Turns a drone's rotor shaft from a motor that lies at right angles to it. Datum: shaft axis, z = 0 at the arm's top.

- Pinion: PA6, 10 teeth, module 0.3, 20°, profile shift 0.35, tip radius 1.9 mm. Its axis crosses the shaft's at z −6.4, and it fills 5.1 to 8.1 mm from the shaft.
- Reduction 4.5 to 1.
- Shaft: 1.5 mm steel with a knurled seat, running in two flanged bushes whose faces are at z −3.2 and −10.
- Room: 16.2 mm across inside the pod.
- Torque 4 mN m at 9,300 rpm, 6.3 at most. The rotor's lift, 0.45 N upward, passes through this gear to a bush.
- The depth of mesh must not change as lift comes on. It runs dry.
- 800,000 a year, four in each aircraft.

I put the gear above the pinion, with its 45 teeth pointing down. Tooth force and lift then both push it against the upper bush, so the mesh keeps its depth in flight.

Acetal slides well on PA6 and on bronze without grease, and it moulds accurately. The force on a tooth is small: 6.3 mN m at 7 mm is 0.9 N.

The toothed ring is only 0.9 mm wide, from 6.6 to 7.5 mm radius, because crown teeth change shape along their length. Further out they run to a point, and inside about 6.3 mm the pinion has no involute left to touch them.

The hub is 3.6 mm across and fills the space between the bushes but for 0.13 mm of end play, so it locates the shaft as well. Its 1.48 mm bore presses on the knurl. Five round holes lighten the 0.9 mm web.

CAD program (build123d, mm):

```python
"""Crown gear."""

import math
from build123d import *

DRAFT = 1.0
MOTOR_Z = -6.4
MODULE, PINION_TEETH, CROWN_TEETH, PINION_SHIFT, PRESSURE_ANGLE, BACKLASH = 0.3, 10, 45, 0.35, 20, 0.14
PINION_TIP_R = 1.9
PINION_ROOT_R = 1.15
TIP_CLEARANCE = 0.2
CROWN_INNER_R, CROWN_OUTER_R, CROWN_WEB, CROWN_HUB_D, CROWN_SPOKES = 6.6, 7.5, 0.9, 3.6, 5
RATIO = CROWN_TEETH / PINION_TEETH
SHAFT_D = 1.5
KNURL_PRESS = 0.02
UPPER_BUSH_Z, LOWER_BUSH_Z = -3.2, -10  # the faces of their flanges, between which the crown gear runs


def tan(degrees):
    return math.tan(math.radians(degrees))


def polar(r, degrees):
    return r * math.cos(math.radians(degrees)), r * math.sin(math.radians(degrees))


def point(u, v, h, along):
    """u, v across the axis 'along' (z: x, y; y: x, z; x: y, z), and h on it."""
    return Vector({"z": (u, v, h), "y": (u, h, v), "x": (h, u, v)}[along])


def whole(half):
    """A symmetric outline from the corners on its + side."""
    return [*half, *((-c[0], *c[1:]) for c in reversed(half))]


def peg(u, v, d, h0, h1, draft=DRAFT, along="z"):
    """A round boss or hole, d across at h0 and narrowing toward h1 by its draft."""
    plane = Plane(point(u, v, h0, along), z_dir=point(0, 0, h1 - h0, along))
    if not draft:
        return Solid.make_cylinder(d / 2, abs(h1 - h0), plane)
    return Solid.make_cone(d / 2, d / 2 - abs(h1 - h0) * tan(draft), abs(h1 - h0), plane)


def bore(u, v, d, h0, h1, along="z"):
    return peg(u, v, d, h0, h1, 0, along)


PINION_BASE_R = MODULE * PINION_TEETH / 2 * polar(1, PRESSURE_ANGLE)[0]
CROWN_ROOT_Z = MOTOR_Z + PINION_TIP_R + TIP_CLEARANCE
CROWN_HUB_Z = (LOWER_BUSH_Z + 0.1, UPPER_BUSH_Z - 0.03)


def pinion_half_angle(r):
    """Half the angle, in radians, that a pinion tooth fills at radius r."""
    involute = lambda a: math.tan(a) - a
    at_pitch = (math.pi / 2 + 2 * PINION_SHIFT * tan(PRESSURE_ANGLE)) / PINION_TEETH
    return at_pitch + involute(math.radians(PRESSURE_ANGLE)) - involute(math.acos(min(PINION_BASE_R / r, 1)))


def crown_tooth_section(r):
    """The rack tooth that meshes with the pinion at radius r of the crown gear."""
    rolling = r / RATIO
    slope = math.tan(math.acos(PINION_BASE_R / rolling))
    half = math.pi * r / CROWN_TEETH - rolling * pinion_half_angle(rolling) - BACKLASH / 2
    levels = (PINION_ROOT_R + TIP_CLEARANCE, PINION_TIP_R + TIP_CLEARANCE + 0.02)
    side = [(half + (depth - rolling) * slope, MOTOR_Z + depth) for depth in levels]
    return Wire.make_polygon([(r, y, z) for y, z in whole(side)])


tooth = Solid.make_loft([crown_tooth_section(r) for r in (CROWN_INNER_R, (CROWN_INNER_R + CROWN_OUTER_R) / 2, CROWN_OUTER_R)])
with BuildPart() as gear:
    with BuildSketch(Plane.XY.offset(CROWN_ROOT_Z)):
        Circle(CROWN_OUTER_R + 0.1)
        with PolarLocations(4.1, CROWN_SPOKES):
            Circle(1.6, mode=Mode.SUBTRACT)
    extrude(amount=CROWN_WEB)
    add([peg(0, 0, CROWN_HUB_D, CROWN_ROOT_Z + CROWN_WEB / 2, z, 0.6) for z in CROWN_HUB_Z])
    with PolarLocations(0, CROWN_TEETH):
        add(tooth)
    add([bore(0, 0, SHAFT_D - KNURL_PRESS, *CROWN_HUB_Z), peg(0, 0, SHAFT_D + 0.4, CROWN_HUB_Z[1], CROWN_HUB_Z[1] - 0.3, 45)], mode=Mode.SUBTRACT)

result = gear.part
```
